When the motor lets the tendon go, something must straighten the last joint of a prosthetic finger. This is that return spring.
- Sits round a fixed sleeve 3.74 mm across on the joint's axis, in a gap 4.2 mm wide.
- Reacts on two 2 mm bars level with the pivot: 7.5 mm behind it and 8.3 mm ahead.
- The joint bends from 0 to 90°.
- Straight, it must still push with at least 3 N mm; the tip's weight asks 1. Fully bent, it may ask no more than 15 N mm of the tendon.
- About 120 bends in four hours of use; sweat and damp hands.
- Four per hand, so 160 a year.

A torsion coil round the sleeve uses the only room there is. Damp hands call for stainless spring wire, and at this number it is simply coiled.

I choose 0.5 mm wire on a mean radius of 2.4 mm. That leaves 0.28 mm between coil and sleeve, enough for the coil to tighten as the joint bends. Six whole turns and the part turn between the legs make it 3.9 mm wide, inside the 4.2 mm gap.

About 98 mm of working wire gives 0.10 N mm per degree. Wound up by 35° when the joint is straight, it pushes with 3.5 N mm. At 90° it has turned 125° and asks about 13 N mm; the wire then sees roughly 1100 MPa, which hard-drawn spring wire of this size can bear.

The legs are straight, 8.5 mm long, and leave the coil at a tangent, so that each passes under its bar. The shape is drawn as it lies with the joint bent by 60°.

The part in CadQuery (millimetres):

```python
"""End spring."""

import math
import cadquery as cq

FIRST_L = 25
MIDDLE_L = 22.5
CURLS = (62, 60, 60, 60)
PIN_D = 2
COILS, SPRING_GAP, SPRING_LEG = ((0.6, 3.5, 5, 60), (0.6, 3.5, 5, 45), (0.5, 2.4, 6, 35)), 0.03, 8.5
LONG_PIN_STEP, SHORT_PIN_STEP = FIRST_L / 3, MIDDLE_L / 3  # from a pivot to the pin that a spring's leg bears on
LEG_STEPS = ((SHORT_PIN_STEP, LONG_PIN_STEP), (LONG_PIN_STEP, SHORT_PIN_STEP), (SHORT_PIN_STEP, LONG_PIN_STEP))  # behind and ahead of each joint
LEG_SLOPES = [[math.degrees(math.asin((r + (PIN_D + wire) / 2) / step)) for step in steps] for (wire, r, _, _), steps in zip(COILS, LEG_STEPS)]
SPRING_WRAPS = [360 * coil[2] + sum(slopes) + min(CURLS) for coil, slopes in zip(COILS, LEG_SLOPES)]  # all are drawn at the same bend
X = cq.Vector(1, 0, 0)


def polar(radius, degrees):
    return radius * math.cos(math.radians(degrees)), radius * math.sin(math.radians(degrees))


def spring_path(joint):
    """Points along the wire: a leg, the coils, a leg."""
    (wire, radius, _, _), wrap = COILS[joint], SPRING_WRAPS[joint]
    height, steps = (wire + SPRING_GAP) * wrap / 360, round(wrap / 20)
    coil = [cq.Vector(*polar(radius, 90 - wrap * k / steps), height * (k / steps - 0.5)) for k in range(steps + 1)]
    way_out = cq.Vector(*polar(1, -wrap), 0)
    stations = [SPRING_LEG * k / 7 for k in range(1, 8)]
    return [coil[0] - X * s for s in reversed(stations)] + coil + [coil[-1] + way_out * s for s in stations]


joint = 2

wire = cq.Workplane("XY").spline(spring_path(joint))
start = cq.Plane(origin=wire.val().startPoint(), normal=wire.val().tangentAt(0))

result = cq.Workplane(start).circle(COILS[joint][0] / 2).sweep(wire)
```
